This piece closes the gap between the floor and the base tube along the front of a machine 2,000 mm long, and takes kicks and brooms. Measured from the front left corner at floor level, the tube's face spans 88 to 208 mm in height and has M6 threads at a height of 150 mm, at x = 78, 236, 743, 1,242, 1,500 and 1,855 mm. A corner sheet covers x = 0 to 119 mm from 199 mm upward, and doors that open outward begin at 211 mm. The machine is levelled on its feet first, and the floor may then lie up to 7 mm low. 40 are needed a year.

The plinth has to follow a floor that is known only after levelling, so it must slide. It is a flat sheet 204 mm high, first hung 4 mm above the nominal floor. Its six upright slots are 7 x 30 mm. With an M6 screw in the middle of such a slot, the sheet can drop 12 mm, which reaches a floor 8 mm low.

In the starting position the top edge is at 208 mm, 3 mm under the doors. Over the first 120 mm the top steps down by 10 mm, to 198 mm, and so stays 1 mm below the corner sheet.

Sheet of 2.66 mm lies flat between the screws without any fold. DC01 is cheap and takes powder coat. One laser cut makes the outline, the step and the slots, so no tool is needed for 40 pieces.

The part in build123d (millimetres):

```python
"""Front plinth: x from its left end, y up from its lower edge, which first hangs 4 above the nominal floor."""

from build123d import *

CUT = Mode.SUBTRACT
SHELL = 2.66
LENGTH = 2000
POST = 120
BASE_Z = 88
BASE_TOP = BASE_Z + POST
PLINTH_NOTCH = 198
PLINTH_Z, PLINTH_GAP = 150, 4
PLINTH_X, PLINTH_SLOT = (78, 236, 743, 1242, 1500, 1855), (7, 30)  # the plinths slide down to the floor after levelling


def outline(points, plane=Plane.XY, radius=0, voids=()):
    with BuildSketch(plane) as sketch:
        for loop, mode in [(points, Mode.ADD), *((void, CUT) for void in voids)]:
            turn = sum(a[0] * b[1] - b[0] * a[1] for a, b in zip(loop, [*loop[1:], loop[0]]))
            Polygon(*(loop if turn > 0 else loop[::-1]), align=None, mode=mode)
        if radius:
            fillet(sketch.vertices(), radius)
    return sketch.sketch


def plinth(points):
    with BuildPart() as part:
        with BuildSketch():
            add(outline(points, radius=1))
            with Locations(*((x, PLINTH_Z - PLINTH_GAP) for x in PLINTH_X)):
                SlotOverall(*PLINTH_SLOT[::-1], rotation=90, mode=CUT)
        extrude(amount=SHELL)
    return part.part


top, notch = BASE_TOP - PLINTH_GAP, PLINTH_NOTCH - PLINTH_GAP

result = plinth([(0, 0), (LENGTH, 0), (LENGTH, top), (POST, top), (POST, notch), (0, notch)])
```
